In twelve slots of a servo motor's stator, the lower and upper coil sides belong to different phases of a 220 V supply and have to be kept apart. The slot is 48 mm long and already lined with film. At a radius of 44.6 mm, where the two layers meet, it is 3.95 mm wide inside the lining, and it widens by about 0.17 mm per millimetre toward its bottom. The part is pushed in over the lower coil before the upper one is wound. Beyond each end of the stack, a ring of film with an outside radius of 44.58 mm parts the layers from 2.7 mm onward, and no gap may remain between ring and separator. Varnish fixes everything, and the winding stays below 130 °C. The yearly number is 240,000.

A flat strip would part the layers in the middle, but a wire could slip past its edge. I make it a channel: a back 3.9 mm wide across the slot, and two legs that run 3 mm down the lining on either side of the lower coil. Any path from one phase to the other then has to go round the legs.

The material is 0.25 mm PET film, good for a winding below 130 °C, and formed hot so that the channel keeps its shape while the upper coil goes in. The legs spread with the slot and lie against the lining with 0.02 mm of play.

It is 57 mm long. That puts 4.5 mm beyond each end of the stack, so it laps the ring by 1.8 mm and closes the gap.

CAD program (build123d, mm):

```python
"""Phase separator. It caps the lower coil in the slots that two phases share, and reaches on over the phase barriers."""

from math import cos, radians, sin, tan
from build123d import *

DRAFT = 1
SHEET = 0.5
SHEETS = 96
STACK = SHEET * SHEETS
SLOTS = 36
TOOTH_W = 3.3
SLOT_PITCH = 360 / SLOTS
FILM = 0.25
FILM_PLAY = 0.02
LAP = 3
SEPARATOR_CUFF = 4.5
LINER_INSIDE = FILM_PLAY + FILM
SEPARATOR_FROM = 44.6


def lean(height, draft=DRAFT):
    """How far a drafted wall of that height leans."""
    return height * tan(radians(draft))


def round_corner(before, corner, after):
    """Start, middle and end of the arc that rounds a corner (u, v, radius); a sharp corner (u, v) is its own start and end."""
    at = Vector(corner[:2])
    if len(corner) == 2:
        return [at]
    back, ahead = (Vector(before[:2]) - at).normalized(), (Vector(after[:2]) - at).normalized()
    half, radius = radians(back.get_angle(ahead) / 2), corner[2]
    return [at + back * (radius / tan(half)), at + (back + ahead).normalized() * (radius / sin(half) - radius), at + ahead * (radius / tan(half))]


def outline(points, plane=Plane.XY):
    """A closed sketch through corners (u, v), or (u, v, radius) where they are rounded."""
    bends = [round_corner(points[k - 1], p, points[(k + 1) % len(points)]) for k, p in enumerate(points)]
    edges = []
    for k, bend in enumerate(bends):
        if (bends[k - 1][-1] - bend[0]).length > 1e-6:
            edges.append(Edge.make_line(bends[k - 1][-1], bend[0]))
        if len(bend) == 3:
            edges.append(Edge.make_three_point_arc(*bend))
    with BuildSketch(plane) as sketch:
        add(Face(Wire(edges)))
    return sketch.sketch


def slot_half_width(x, inset=0.0):
    """Half the width of a stator slot at radius x, between teeth with parallel sides."""
    return lean(x, SLOT_PITCH / 2) - (TOOTH_W / 2 + inset) / cos(radians(SLOT_PITCH / 2))


def slot_part(start, end, inset, *radius):
    """The part of the slot on +x between two radii, inset from the iron; a radius rounds its corners at the start."""
    side = [(start, slot_half_width(start, inset), *radius), (end, slot_half_width(end, inset))]
    return outline([(x, -y, *r) for x, y, *r in side] + side[::-1])


start = SEPARATOR_FROM
cuff = SEPARATOR_CUFF

inset = LINER_INSIDE + FILM_PLAY
outer, inner = slot_part(start, start + LAP, inset, 2 * FILM), slot_part(start + FILM, start + LAP + 1, inset + FILM, FILM)
with BuildPart() as channel:
    with BuildSketch():
        add(outer)
        add(inner, mode=Mode.SUBTRACT)
    extrude(amount=STACK / 2 + cuff, both=True)

result = channel.part
```
